A small servo motor turns a robot's tool flange through a toothed belt. Your part carries that motor on the hand housing and lets the belt be tensioned. Datum is the motor's axis.

The motor has a 60 mm square flange, a 50 mm pilot 3 mm high, and four M4 screws on a 70 mm circle that enter from the motor's side. The aluminium housing has a flat face with two holes, 33 mm either side of the axis, square to the belt's line. M5 screws come through them from the far side and can shift 1 mm each way along the belt. The pulley sits on the housing's side of your part. Cover walls stand 84 mm apart, square to the belt.

The belt carries 220 N at peak; allow twice that on the shaft. Closed, dry space; 150 a year.

Both sets of screws need threads in this part, because the housing and the motor's flange leave no room for nuts. That favours steel: an 8 mm S235 plate gives M5 1.6 diameters of thread. It is laser-cut, tapped and zinc plated.

The plate is 64 mm wide along the belt. Two shallow points carry it out to 81 mm the other way, within the 84 mm between the walls. They hold the M5 threads at ±33 mm, just outside the motor's 60 mm flange, with 5 mm of steel beyond each hole.

A 50.4 mm hole takes the pilot and lets the shaft through to the pulley. The plate has no slots: it slides as a whole with the motor while the screws shift in the housing. Tightened to about 5 kN each, the two screws hold 2 × 5,000 × 0.15 = 1,500 N by friction, against 440 N from the belt.

The model, in OpenSCAD:

```openscad
// Hand motor plate.

$fn = 96;

MOTOR_60_PILOT = 50;
MOTOR_60_CIRCLE = 70;
MOTOR_60_SCREW = 4;
PLATE_6_T = 8;
PLATE_6_SCREWS = 33;
PLATE_6_SCREW = 5;

half_width = 32;
shoulder = 32;  // height of the side corners
peak = 41;      // height of the middle corners, before rounding
corner_r = 4;
peak_r = 12;
eps = 0.01;

module rim() {
    slope = atan((peak - shoulder) / half_width);
    corner_x = half_width - corner_r;
    corner_y = peak - corner_x * tan(slope) - corner_r / cos(slope);
    peak_y = peak - peak_r / cos(slope);

    hull()
        for (side = [-1, 1]) {
            translate([0, side * peak_y]) circle(peak_r);
            for (x = [-corner_x, corner_x])
                translate([x, side * corner_y]) circle(corner_r);
        }
}

// Plain holes through the plate.
module hole(d) {
    translate([0, 0, -eps]) cylinder(d = d, h = PLATE_6_T + 2 * eps);
}

difference() {
    linear_extrude(PLATE_6_T) rim();

    hole(MOTOR_60_PILOT + 0.4, $fn = 192);

    for (angle = [45 : 90 : 315])
        rotate(angle) translate([MOTOR_60_CIRCLE / 2, 0, 0]) hole(MOTOR_60_SCREW);

    for (side = [-1, 1])
        translate([0, side * PLATE_6_SCREWS, 0]) hole(PLATE_6_SCREW);
}
```
